The label reel of a printer is braked by a disc that a spring pushes against it. This piece sits at the very end of the reel's fixed axle, holds the spring's outer end and covers it.

Measured along the axle from the disc's outer face:
- The axle's nose, 12 mm thick, ends at 17 mm and has an M6 thread 12 mm deep.
- The spring, 18 mm outside, must be held at 20 mm, where it pushes with 96 N. A fitter must be able to raise or lower that force with one screw.
- The disc needs free space up to 3 mm, so that only the spring touches it.
- Rolls with a 76 mm core are pushed over this piece by hand, many times a week. It mustn't catch or cut them.

100 a year.

The piece is a cup over the spring, and one M6 screw through its floor into the axle sets the force. I turn it from acetal bar: it is smooth to the hand and to cardboard cores, and needs no finish.

The cup's bore is 19 mm, which guides the 18 mm spring, and its floor lies 20 mm from the disc. The nose ends 3 mm short of that floor. An M6 x 20 screw enters the 12 mm thread by 10 mm, so it can still draw the cup in by 2 mm, which raises the force to about 110 N. Backing the screw out lowers it. With a dry thread, only the spring's push keeps the screw from turning: a hand or a core that twists the cup can take the screw along, and each turn changes the force by 7 N. So the screw gets medium thread locker: for each setting it is taken out and its thread wetted afresh, and the force is set before the locker hardens.

The floor is 7 mm thick. Under the screw's head the acetal carries 96/52 = 1.8 MPa, which is little. The rim stops 5 mm from the disc, so the disc can slide.

The outside is 44 mm, far inside a 76 mm core. A 4 mm chamfer at the front leads cores over it.

The model, in build123d:

```python
"""Brake knob. z runs outward along the axle, and the disc's outer face lies at z = 230.9."""

from build123d import *

CLEARANCE = {2.5: 2.9, 3: 3.4, 4: 4.5, 5: 5.5, 6: 6.6, 8: 9, 10: 11}  # ISO 273, medium
LEAD_IN = 0.5
REEL_TO = 222
FELT_T, FELT_SQUEEZE = 3, 0.1  # each felt is loaded by a spring
BRAKE_T = 6
BRAKE_FROM = REEL_TO + FELT_T - FELT_SQUEEZE
BRAKE_KNOB_D, BRAKE_KNOB, CLUTCH_SPRING_L = 44, (236, 258), 20


def half_section(points):
    """Half of a turned piece's section: (diameter, z), or (diameter, z, chamfer)."""
    line = []
    for k, point in enumerate(points):
        here = Vector(point[0] / 2, 0, point[1])
        ways = [(Vector(points[j % len(points)][0] / 2, 0, points[j % len(points)][1]) - here).normalized() for j in (k - 1, k + 1)]
        line += [here + way * point[2] for way in ways] if len(point) > 2 else [here]
    return Face(Wire.make_polygon(line))


def turn(points):
    revolve(half_section(points), Axis.Z)


(low, high), seat_ = BRAKE_KNOB, BRAKE_FROM + BRAKE_T + CLUTCH_SPRING_L
with BuildPart() as knob:  # its M6 screw sets the spring's force, and gets fresh medium thread locker at each setting
    turn([(19, low, LEAD_IN), (BRAKE_KNOB_D, low, 1), (BRAKE_KNOB_D, high, 4), (CLEARANCE[6], high), (CLEARANCE[6], seat_), (19, seat_)])

result = knob.part
```
